Operators swing a microscope over a wire bonder's work by hand. This upright carries its arm and turns with it. Heights in mm along the upright, from its foot:

- The foot turns on a thrust washer in a 25 mm bore, 50 deep. An M6 knob stud at 33 must lock the swing and prevent lifting out.
- A 5 x 28 pin at 46 projects 3.5 and meets stops at swings of -55° and 100°.
- A second pin at 331.5, in line with it, carries the arm's block (bore 25, 329 to 376, 5 mm bumper on top) in a notch 5 deep. An M6 set screw at 352.5 locks the block to the upright. With this screw slack, the block can rise 55 before a cap with an 11 mm long M8 stud stops it.
- A collar bored 25 clamps at 224 to 252.
- At swing 0 an inductive switch, range 2, faces the side opposite the pins at 22, 13.3 from the axis. Its signal frees the machine's axes, and may come only from about 40° on.
- Bending: 7 N m.
- 60 a year.

Three neighbours have 25 mm bores, so the post is one straight bar, 436 long, ground to 24.96 to turn and slide with little play. Stainless 303 turns well and needs no coat that the bores would rub off.

Under 7 N m it leans 7000 x 302² / (2 x 193,000 x 19,000) = 0.09 mm at the block.

A groove 6.2 wide, with a 22 mm neck, takes the knob's stud. It holds the post down at every angle, and the stud's marks stay below the running surface.

The switch sees the round bar at 13.3 - 12.5 = 0.8 mm. A flat 6.5 from the axis puts the metal 6.8 away, beyond its range. The flat's middle is turned 15° so that it covers swings from -55° to about 40°. The signal thus means "clear", and a broken wire does not free the axes. This holds only while the pin is fully in the notch of the arm's block and the set screw is tight. Raised more than 5 mm, the block can turn without the post, and the switch may free the axes with the microscope over the work. Set down at another angle, it rests on top of the pin, 5 mm too high, and the signal stays wrong even with the screw tight. Raise the block only with the machine switched off, and before the axes run, lower it until the pin is fully in the notch and tighten the screw.

The pin holes are 4.98, for a press fit. The top is tapped M8, 14 deep, for the cap.

The model, in CadQuery:

```python
"""Scope post. The swing knob's stud bears in the groove at its foot, and keeps it from being lifted out."""

import cadquery as cq

METRIC = {1.6: (0.35, 1.8, 3, 3.5, 1.5), 2: (0.4, 2.4, 3.8, 4.4, 1.5), 2.5: (0.45, 2.9, 4.5, 5, 2), 3: (0.5, 3.4, 5.5, 6, 2.5),
          4: (0.7, 4.5, 7, 8, 3), 5: (0.8, 5.5, 8.5, 10, 4), 6: (1, 6.6, 10, 11, 5), 8: (1.25, 9, 13, 15, 6), 12: (1.75, 13.5, 18, 20, 10),
          16: (2, 17.5, 24, 26, 14)}


class Span:
    """The room that a piece or a feature takes."""

    def __init__(self, x0, x1, y0, y1, z0, z1):
        self.x0, self.x1 = x0, x1
        self.y0, self.y1 = y0, y1
        self.z0, self.z1 = z0, z1

    x = property(lambda s: (s.x0 + s.x1) / 2)
    y = property(lambda s: (s.y0 + s.y1) / 2)
    z = property(lambda s: (s.z0 + s.z1) / 2)
    dx = property(lambda s: s.x1 - s.x0)
    dy = property(lambda s: s.y1 - s.y0)
    dz = property(lambda s: s.z1 - s.z0)


def core(d):
    """The tap drill of a coarse thread."""
    return round(d - METRIC[d][0], 2)


BAR_D = 25
POST_LENGTH = 436
CROSS_BLOCK = Span(-23, 57, -22, 50, 329, 376)
SWING_PIN = (5, 28)
POCKET_FLOOR = 43
SWING_PINS_Z = (POCKET_FLOOR + 3, CROSS_BLOCK.z0 + SWING_PIN[0] / 2)  # one ends the swing in the bracket, the other carries the cross block
POST_GROOVE = (22, 6.2)
SWING_KNOB_Z = 33
PARK_FLAT, PARK_FLAT_TURN = Span(-BAR_D / 2, -6.5, -BAR_D / 2, BAR_D / 2, 14, 27), 15  # the park switch sees the post from a swing of 40 degrees on
CAP_THREAD = (8, 14)
BAR_PLAY = 0.04
PRESS = 0.02


def threaded(mouth, d, depth):
    """A tapped hole, downward; the drill runs 2 pitches past the thread."""
    top = cq.Workplane("XY", origin=mouth)
    thread = top.circle(d / 2).extrude(-depth)
    drill = top.circle(core(d) / 2).extrude(-(depth + 2 * METRIC[d][0]), combine=False)
    return thread.union(drill)


(neck, width), f = POST_GROOVE, PARK_FLAT

post = cq.Workplane("XY").circle((BAR_D - BAR_PLAY) / 2).extrude(POST_LENGTH).edges("%CIRCLE").chamfer(1)

groove = (
    cq.Workplane("XY", origin=(0, 0, SWING_KNOB_Z - width / 2))
    .circle(BAR_D / 2)
    .circle(neck / 2)
    .extrude(width)
)

flat = (
    cq.Workplane("XY")
    .box(f.dx, f.dy, f.dz)
    .translate((f.x, f.y, f.z))
    .rotate((0, 0, 0), (0, 0, 1), PARK_FLAT_TURN)
)

pins = (
    cq.Workplane("YZ")
    .pushPoints([(0, z) for z in SWING_PINS_Z])
    .circle((SWING_PIN[0] - PRESS) / 2)
    .extrude(BAR_D / 2, both=True)
)

result = post.cut(groove).cut(flat).cut(pins).cut(threaded((0, 0, POST_LENGTH), *CAP_THREAD))
```
